A quadcopter's rear propeller turns under its arm, and this part carries the guard round it. Datum: rotor axis; angles run from straight outboard toward the tail.
- It lies on the arm and is clamped by the motor's four M2 screws, on a 9 mm circle at 52.5° and every 90° on. Their heads are 3.8 mm wide.
- Three 3.5 mm posts with M2 threads hang from it on a radius of 51.2 mm, at -53.5°, 17.5° and 88.5°. A lower rail joins their feet, 31.5 mm further down.
- Blade tips reach a radius of 44.4 mm, 19 mm below. Shield at least -65° to 105°.
- A wall may push with 20 N on this part or on the lower rail.
- Left and right rotors are mirror images; 300 a year in all, at low cost.

Mirror images would mean two parts, so I make it quite flat, without countersinks: turned over, the same piece fits the other side. It is milled from 1.5 mm 7075-T6 sheet.

A 14.4 mm hub takes the motor screws' heads. Three spokes, 3.1 mm wide, run straight to the posts, and a 3 mm rail joins them from -67.5° to 109°. Each post gets an eye of 4.8 mm, because a 2.2 mm hole on that radius would reach the rail's outer edge.

Pushed along the rail with 20 N, a single spoke sees 20 x 44 / 2.4 mm³ = 367 MPa at the hub, below the yield of about 500. The outer two are waisted to 2.4 mm at mid-length, where the moment is half as large. A push on the lower rail would bring even the unwaisted middle spoke, alone, to 540 MPa, so all three must share it; that is to be tested. Fillets of 1.3 mm ease the inside corners.

The model, in CadQuery:

```python
"""Rear upper guard."""

import math
import cadquery as cq

M2_CLEAR = 2.2
MOTOR_PCD = 9
MOTOR_CLOCK = 7.5
GUARD_T = 1.5
GUARD_R = 50.8
GUARD_W = 3
POST_CIRCLE = 51.2
GUARD_HUB_R, GUARD_EYE_R, SPOKE_W, SPOKE_WAIST_AT, SPOKE_WAIST, SPOKE_WAIST_R = 7.2, 2.4, 3.1, 29, 0.35, 40
GUARD_FILLET, GUARD_END_R = 1.3, 0.9
REAR_GUARD = dict(middle=17.5, spread=71, start=-67.5, end=109)


def polar(radius, angle):
    return radius * math.cos(math.radians(angle)), radius * math.sin(math.radians(angle))


def post_angles(guard):
    return [guard["middle"] + k * guard["spread"] for k in (-1, 0, 1)]


MOTOR_HOLES = [polar(MOTOR_PCD / 2, 45 + MOTOR_CLOCK + 90 * k) for k in range(4)]


def guard_body(guard):
    """The rail with an eye at each post, the spokes and the hub that lies on the arm."""
    inner, outer = GUARD_R - GUARD_W / 2, GUARD_R + GUARD_W / 2
    start, middle, end = guard["start"], guard["middle"], guard["end"]
    posts = [polar(POST_CIRCLE, a) for a in post_angles(guard)]
    body = (
        cq.Workplane("XY")
        .moveTo(*polar(inner, start))
        .threePointArc(polar(inner, middle), polar(inner, end))
        .lineTo(*polar(outer, end))
        .threePointArc(polar(outer, middle), polar(outer, start))
        .close()
        .extrude(GUARD_T / 2, both=True)
        .edges("|Z")
        .fillet(GUARD_END_R)
    )
    body = body.union(cq.Workplane("XY").pushPoints(posts).circle(GUARD_EYE_R).extrude(GUARD_T / 2, both=True))
    body = body.union(cq.Workplane("XY").circle(GUARD_HUB_R).extrude(GUARD_T / 2, both=True))
    spoke = cq.Workplane("XY").box(GUARD_R, SPOKE_W, GUARD_T, centered=(False, True, True))
    for angle in post_angles(guard):
        body = body.union(spoke.rotate((0, 0, 0), (0, 0, 1), angle))

    # the inside corners: every upright edge away from the rounded rail ends
    rail_ends = [polar(GUARD_R, a) for a in (start, end)]
    body = (
        body.edges("|Z")
        .filter(lambda e: all(math.dist((e.Center().x, e.Center().y), p) > GUARD_W for p in rail_ends))
        .fillet(GUARD_FILLET)
    )
    for angle in post_angles(guard)[::2]:
        body = body.cut(spoke_waist().rotate((0, 0, 0), (0, 0, 1), angle))
    return body


def spoke_waist():
    return (
        cq.Workplane("XY")
        .pushPoints([(SPOKE_WAIST_AT, side * (SPOKE_W / 2 - SPOKE_WAIST + SPOKE_WAIST_R)) for side in (1, -1)])
        .circle(SPOKE_WAIST_R)
        .extrude(GUARD_T, both=True)
        .intersect(cq.Workplane("XY").center(SPOKE_WAIST_AT, 0).box(SPOKE_WAIST_AT, SPOKE_W + 1, 2 * GUARD_T))
    )


guard = REAR_GUARD

plate = guard_body(guard)  # turned over for the other side
result = (
    plate.faces(">Z")
    .workplane(origin=(0, 0, 0))
    .pushPoints([polar(POST_CIRCLE, a) for a in post_angles(guard)] + MOTOR_HOLES)
    .hole(M2_CLEAR)
)
```
